Four places in a spectrophotometer have a short gap in a light path, and room light must not enter there or stray light leave. Measured along each optical axis the gaps are 1.9 to 2.2 mm; on one side stands a tube end 23 mm across with a 10 mm bore (twice), one 18 mm across with a 5 mm bore, or the 22 x 18 mm face of a barcode reader, and on the other a wall with a 10 mm hole (once) or a boss 19 mm wide whose 14.4 mm recess holds a window, 2.4 mm from the tube or reader. One pattern should serve all four places, which makes 12,000 a year; the parts on either side are set by hand and do not move afterwards, at 10 to 40 °C.

One soft ring has to close gaps of 1.9 to 2.2 mm without pushing aligned optics out of place. Black foam does that, and a steel-rule die cuts it from sheet in one stroke.

The ring is 3 mm thick. In the widest gap it is squeezed by (3 - 2.2) / 3 = 27%, in the narrowest by 37%, so it touches both sides everywhere. Over the windows 2.4 mm is left, and it still presses on the glass.

The outside is 18 mm, the most that the smaller tube and the reader's face can back fully. Round the 14.4 mm recess this leaves a band 1.8 mm wide on the boss itself, where the light is shut out. The 10 mm bore matches the larger tubes and the hole in the wall, so no foam hangs into their light. The band of foam is then 4 mm wide, enough to cut and handle without tearing.

The model, in build123d:

```python
"""Light seal."""

from math import radians, tan
from build123d import *

SEAL_T = 3
CUT = Mode.SUBTRACT


def pins(points, d, z0, z1, draft=0):
    """Round bosses or holes, d across at z0; they narrow toward z1."""
    h, planes = abs(z1 - z0), [Plane((x, y, z0), (1, 0, 0), (0, 0, z1 - z0)) for x, y in points]
    return [Solid.make_cone(d / 2, d / 2 - h * tan(radians(draft)), h, p) if draft else Solid.make_cylinder(d / 2, h, p) for p in planes]


def pin(d, z0, z1, draft=0, at=(0, 0)):
    return pins([at], d, z0, z1, draft)[0]


steps = [(18, 0, SEAL_T)]
bore = 10

with BuildPart() as part:
    add([pin(*step) for step in steps])
    if bore:
        add(pin(bore, -99, 99), mode=CUT)

result = part.part
```
